On deck our underwater vehicle is tied down at its four corner posts. Each post has a flat, upright face about 139 mm wide, at 45° across its outer corner, of 8 mm aluminium plate, with a 56.4 mm hole whose centre lies 76 mm below the post's top edge. A 56 mm round aluminium socket sits in that hole. Its front stands 1.4 mm proud of the plate, and a lashing eye screws into it.

Design the reinforcement round the hole, on the outside. Take 14 kN on one eye: two of the four lashings holding 2,900 kg at 1 g. The eye must still reach the socket's face. Everything is welded, painted and wetted by the sea. Sixteen are needed a year.

The pull should enter the post's plate on a wider circle than the socket's own edge. A flat ring does that: 78 mm outside, 3 mm thick, with the plate's 56.4 mm hole repeated in it so that the socket passes through both. It leaves 37 mm to the post's top edge.

A 3 mm fillet weld round the outside has a throat area of π × 78 × 3 × 0.7 = 515 mm², so 14 kN gives 27 MPa. The ring's face ends 1.6 mm above the socket's, which leaves a small step for the inner weld and keeps the eye's seat open.

That inner weld is the weak one. The step holds only a 1.6 mm fillet, with a throat area of π × 56 × 1.6 × 0.7 = 197 mm², so the same 14 kN gives 71 MPa, where about 50 MPa is usually allowed in an aluminium fillet. The ring's welds can't carry the pull alone, so the socket also needs a 5 mm fillet all round behind the plate: π × 56 × 5 × 0.7 = 616 mm², or 23 MPa if it takes the whole pull. Nobody can reach that side once the post is closed. I therefore ask the post's designer to have the socket welded into the front plate, with this fillet, before the post's back goes on. The model doesn't have this weld yet, and without it the eye is good for only 197 × 50 = 9,850 N, not 14 kN.

The ring adds only 65 mm² of section beside a hole that removes 451, so it spreads the load and doesn't replace the lost plate. I cut it by laser from 5052-H32 sheet, which welds well to the post and stands seawater.

The part in FreeCAD (millimetres):

```python
"""Lashing doubler."""

import FreeCAD as App
import Part
from FreeCAD import Vector

SOCKET_D = 56
DOUBLER = (78, 3)


def make_lashing_doubler():
    """The socket also needs a 5 mm fillet behind the post's plate, laid before the post is closed."""
    return ring(SOCKET_D + 0.4, *DOUBLER)


def ring(bore, d, wide):
    return Part.makeCylinder(d / 2, wide).cut(Part.makeCylinder(bore / 2, wide))


result = make_lashing_doubler()
Part.show(result)
```
